A sewer crawler reverses by a small fixed camera on the back of its lamp pod. This part houses that camera.

Datum: the pod's flat rear face, at the centre of its wire hole.
- The hole is 9 mm wide. An O-ring of 30 mm mean diameter lies in a groove round it.
- M2.5 threads 11 mm above and below the centre take the pillars that hold the camera. The pillars' feet may clamp this part.
- The camera is 29 mm in diameter and 13.9 mm deep, and stands 10 mm off the floor for its wires.
- A toughened glass window, 32 x 3 mm, is glued in and closes the rear.
- 40 mm is free behind the face.
- 5 m of water, and scrapes along pipe walls when reversing.
- 150 a year.

Everything here is round and must be watertight, so it is a cup turned from 316 stainless.

The 30 mm bore leaves the camera 0.5 mm all round. The window's ledge lies 26 mm from the pod: 2 mm of floor, 10 for the wires, 13.9 for the camera and 0.1 of air. Water pressure pushes the glass onto this ledge, and glue on the ledge and round the glass's edge keeps the water out. The glass goes in last, because the pillars and the camera enter by the same opening. Try it dry first: it must rest on the ledge, not on the camera. The rim runs on 2 mm beyond the glass, so a scrape meets steel first. It stands 31 mm out from the pod.

The outside is 38 mm, which covers the O-ring and leaves 3 mm of wall round the glass. A short 8.9 mm pilot centres the cup in the wire hole, and the wires pass through its 6 mm bore.

The camera's pillars pass through two holes in the floor and clamp it to the pod. Both holes lie inside the O-ring, so they need no seals.

The model, in build123d:

```python
"""Rear camera can. Its rim stands over the glass, and guards it."""

from build123d import *

DOWN = (0, 0, -1)
SIDES = (1, -1)
HANGING = (Align.CENTER, Align.CENTER, Align.MAX)
CLEAR = {1.6: 1.8, 2: 2.4, 2.5: 2.9, 3: 3.4, 4: 4.5, 5: 5.5, 6: 6.6, 8: 9}
LEAD_IN = 0.5
CAN_D = 38
CAN_L = 31
CAN_BORE = 30
CAN_FLOOR = 2
CAN_PILOT_D = 9
CAN_PILLARS, CAN_WINDOW, CAN_WINDOW_Z = [(0, s * 11) for s in SIDES], (32, 3), 26


def at(point, way):
    """A place whose z points along way."""
    return Location(Plane(point, z_dir=way))


def drill(points, way, d, depth):
    """Holes into a face that looks along way."""
    with Locations(*[at(p, way) for p in points]):
        Cylinder(d / 2, depth, align=HANGING, mode=Mode.SUBTRACT)


def turn(*profile, mode=Mode.ADD):
    """Revolves (diameter, z) corners about z. A third number chamfers that corner, or rounds it if negative."""
    with BuildSketch(Plane.XZ) as section:
        with BuildLine():
            Polyline(*[(p[0] / 2, p[1]) for p in profile], close=True)
        make_face()
        for d, z, size in (p for p in profile if len(p) == 3):
            corner = section.vertices().sort_by_distance((d / 2, z, 0))[0]
            chamfer(corner, size) if size > 0 else fillet(corner, -size)
    revolve(section.sketch, Axis.Z, mode=mode)


pilot, window = CAN_PILOT_D - 0.1, CAN_WINDOW[0] + 0.1
with BuildPart() as can:
    turn((6, -3), (pilot, -3, LEAD_IN), (pilot, 0), (CAN_D, 0, LEAD_IN), (CAN_D, CAN_L, 1), (window, CAN_L), (window, CAN_WINDOW_Z), (CAN_BORE, CAN_WINDOW_Z),
         (CAN_BORE, CAN_FLOOR), (6, CAN_FLOOR))
    drill([(x, y, 0) for x, y in CAN_PILLARS], DOWN, CLEAR[2.5], CAN_FLOOR)

result = can.part
```
